Requirements for the block on which a robot's sprung wheel arm pivots:

- It hangs under an aluminium base plate, whose underside is 46 mm above the pivot's axis. M5 screws come down through the plate in a pattern of 28 (fore and aft) x 44 (along the pivot).
- The pivot is a fixed-length shoulder screw, 8 mm across. The arm's two cheeks are 66.8 apart and swing about 5 degrees in all.
- The arm must not rattle or need grease.
- Loads: 47 N fore and aft at the pivot from the wheel's drive, and a twist of 8 N m about the fore-and-aft line when the robot leans sideways.
- Dry rooms, some floor dust. Two in each robot, 40 a year.

The loads are small and the shape is a plain profile, so I print it in PETG, standing on one end. The layers then lie square to the pivot, and the wheel's pull runs along them.

Two flanged plastic bushes, 8 x 10, go into the ends of a 10 mm bore; they run dry. The bore is reamed right through after printing, so both are in line. The block is 64.4 long. With the two 1 mm flanges that leaves 0.4 of play between the cheeks, too little to rattle and enough to swing.

The profile tapers from a top 44 wide to an eye of 10 radius, which leaves 5 mm round the bushes. A 20 mm round window goes through its middle.

Four heat-set M5 inserts take the screws. The twist pulls 8 / 0.044 = 182 N on one pair, or 91 N each, and the drive adds 47 x 46 / 28 / 2 = 39 N.

The model, in CadQuery:

```python
"""Pivot hanger."""

import math
import cadquery as cq

PLAY = 0.2
THICK = 3
BASE_Z = 106
SWING_Z = 60
BUSH, BUSH_FLANGE = (8, 10, 10), (15, 1)  # flanged plain bush: bore, outside, length; flange
GUIDE_L = 70
SWING_GAP = GUIDE_L - THICK - PLAY
HANGER_W, HANGER_TOP, HANGER_BOLTS, EYE_R = SWING_GAP - 2 * BUSH_FLANGE[1] - 2 * PLAY, (44, 14), (28, 44), 10
INSERT_M5 = (6.4, 9.5)


def make_pivot_hanger():
    """Hangs under the base plate between a drive arm's cheeks; z runs along the pivot, y up."""
    top = BASE_Z - SWING_Z
    half_w, shoulder = HANGER_TOP[0] / 2, top - HANGER_TOP[1]

    # The flanks run from the lower corners of the top, tangent to the eye
    angle = math.atan2(shoulder, half_w) - math.acos(EYE_R / math.hypot(half_w, shoulder))
    tx, ty = EYE_R * math.cos(angle), EYE_R * math.sin(angle)

    hanger = (
        cq.Workplane("XY")
        .moveTo(tx, ty)
        .lineTo(half_w, shoulder)
        .lineTo(half_w, top)
        .lineTo(-half_w, top)
        .lineTo(-half_w, shoulder)
        .lineTo(-tx, ty)
        .threePointArc((0, -EYE_R), (tx, ty))
        .close()
        .moveTo(0, top / 2)
        .circle(EYE_R)
        .moveTo(0, 0)
        .circle(BUSH[1] / 2)
        .extrude(HANGER_W / 2, both=True)
    )
    insert_holes = (
        cq.Workplane("XZ", origin=(0, top, 0))
        .rarray(*HANGER_BOLTS, 2, 2)
        .circle(INSERT_M5[0] / 2)
        .extrude(INSERT_M5[1] + 2)
    )
    return hanger.cut(insert_holes)


result = make_pivot_hanger()
```
